Joins a small gear motor to the lead screw of a laboratory lift. Heights are from the top of the plate that the motor hangs under.

- Motor shaft: 6 mm, standing up to 17 mm, with a flat 1 mm deep from 4 mm upward. Torque 0.5 N m. It must carry none of the lift's weight.
- Lead screw: 12 mm, lower end at 20 mm, cross-drilled 4 mm at 27 mm for a 4 x 20 spring pin.
- A needle thrust bearing, 12 x 26 mm, has its lower washer at 34 mm. The lift's 150 N comes down through it and must pass into the screw.
- All this sits in a bore of 27 mm. The only way in afterwards is a 6 mm hole from the front at 9 mm height.
- Needed: 1,000 a year.

Weight and torque have to part company here. The 150 N enters at the top face and leaves through the cross pin into the screw, 75 N on each side. The motor gives only torque, through an M4 set screw on its flat. That screw sits at 9 mm, opposite the access hole, so it can be tightened after the lift's weight has settled. The shaft ends 3 mm below the bore's shoulder, and the collar stands 1 mm off the plate, so the lift's weight does not reach the motor.

The collar is 22 mm across and 33 mm long. This leaves 2.5 mm all round in the bore, a 5 mm wall beside the screw and room for the whole pin below the surface.

I turn it from 303 bar, which cuts freely. The 6 mm bore and the 12.1 mm socket are made in one chucking, so that motor and screw run in line.

CAD program (build123d, mm):

```python
"""Screw coupling. The top of the motor's plate is at z = 240, z runs up, and +x faces the access hole."""

from math import radians, sin, tan
from build123d import *

CUT = Mode.SUBTRACT
STROKE = 130
CARRIAGE_Z = 240
CARRIAGE_H = 70
CARRIAGE_TOP = CARRIAGE_Z + CARRIAGE_H
BRIDGE_Z, BRIDGE_T = CARRIAGE_TOP + STROKE, 10
BRIDGE_TOP = BRIDGE_Z + BRIDGE_T
LEAD_START = 260
LEAD_SOCKET = 12.1
LEAD_HEAD_D = 22
LEAD_FOOT = 241
LEAD_HEAD_H = 33
COUPLING_SCREW, CROSS_PIN = (Pos(LEAD_HEAD_D / 2, 0, z) * Rot(0, 90, 0) for z in (LEAD_FOOT + 8, LEAD_START + 7))
NUT_POST_H = 100
LEAD_TOP = BRIDGE_TOP + NUT_POST_H  # the lead screw's top end; the socket is cut up to here, so it is open at the collar's top


def section(points):
    """A closed outline. (u, v) is a corner, (u, v, R) a rounded corner, (u, v, um, vm) an arc through (um, vm)."""
    marks = []
    for i, p in enumerate(points):
        here = Vector(p[:2])
        if len(p) == 3:
            a, b = ((Vector(q[:2]) - here).normalized() for q in (points[i - 1], points[(i + 1) % len(points)]))
            half = radians(a.get_angle(b)) / 2
            marks += [(here + a * p[2] / tan(half), None), (here + b * p[2] / tan(half), here + (a + b).normalized() * p[2] * (1 / sin(half) - 1))]
        else:
            marks.append((here, Vector(p[2:]) if len(p) == 4 else None))
    ends = zip(marks[-1:] + marks, marks)
    return Face(Wire([Edge.make_line(a, b) if mid is None else Edge.make_three_point_arc(a, mid, b) for (a, _), (b, mid) in ends]))


def turned(points):
    """An (r, z) outline revolved about z."""
    with BuildPart() as body:
        with BuildSketch(Plane.XZ):
            add(section(points))
        revolve()
    return body.part


def ring(outside, bore, z0, z1):
    return turned([(bore / 2, z0), (outside / 2, z0), (outside / 2, z1), (bore / 2, z1)])


with BuildPart() as coupling:
    add(ring(LEAD_HEAD_D, 6, LEAD_FOOT, LEAD_FOOT + LEAD_HEAD_H))
    add(ring(LEAD_SOCKET, 0, LEAD_START, LEAD_TOP), mode=CUT)
    with Locations(COUPLING_SCREW):
        Hole(2, LEAD_HEAD_D / 2)
    with Locations(CROSS_PIN):
        Hole(2)

result = coupling.part
```
